A low tow vehicle has a flat top through which a tow pin rises. This plate closes the top around the pin's housing.

Datum: the pin's axis and the seat's top face; y points to the vehicle's near end.

- The seat is flat steel all over. M4 countersunk screws enter threads at x = ±188 mm, y = 28 and -83 mm.
- The housing's round barrel, 48 mm across, ends 3 mm above the seat.
- Neighbouring covers meet this one at seams at y = 53 and -108 mm.
- The vehicle's sides are at x = ±210 mm.
- Carts pass 17 mm above the seat, so nothing may catch.
- It comes off for service. Indoor use, some oil.
- 480 a year.

The seat carries the plate everywhere, so strength doesn't set its thickness. The barrel and the screws do. In 3 mm sheet the top lies level with the barrel's end, and the M4 countersink, 2.1 mm deep, stays within the metal. It would break through 2 mm sheet.

The plate is 402 by 160 mm. That leaves half of a 1 mm gap at each seam and 9 mm to each side of the vehicle. The hole for the barrel is 50 mm, 1 mm clear all round, and the screw holes are 4.8 mm, so the cover drops on although the frame below is welded.

It is laser cut from mild steel S235 and powder coated. With no bends, it needs no tool of its own.

The model, in CadQuery:

```python
"""Pin cover.

The origin is in the middle of the underside, which lies on the seat. The pin's axis is at y = -27.5, and the vehicle's near end is toward -y, against the brief's y.
"""

import cadquery as cq

SHEET = 3
PLATE = 8
SINK = 2.24  # ISO 10642 head, in thread diameters
ARCH_FOOT = 150
ARCH_SLOPE = 53
TUB_END = ARCH_FOOT + ARCH_SLOPE
BULKHEAD_Y = 760
BRIDGE_END = 372
COVER_HALF, COVER_GAP, COVER_SCREW_X, COVER_INSET, COVER_HOLE = 201, 1, 188, 25, 4.8
SEAMS = (TUB_END + PLATE / 2, BRIDGE_END - 4, BULKHEAD_Y + PLATE / 2)  # between the covers
PIN_Y = 315
HOUSING_D = 48


def cover(length):
    return (
        cq.Workplane("XY")
        .rect(2 * COVER_HALF, length - COVER_GAP)
        .extrude(SHEET)
        .edges("|Z")
        .fillet(2)
        .faces(">Z")
        .workplane(origin=(0, 0, SHEET))
        .rarray(2 * COVER_SCREW_X, length - 2 * COVER_INSET, 2, 2)
        .cskHole(COVER_HOLE, 4 * SINK, 90)
    )


lid = (
    cover(SEAMS[1] - SEAMS[0])
    .faces(">Z")
    .workplane(origin=(0, 0, SHEET))
    .pushPoints([(0, (SEAMS[0] + SEAMS[1]) / 2 - PIN_Y)])
    .hole(HOUSING_D + 2)
)

result = lid
```
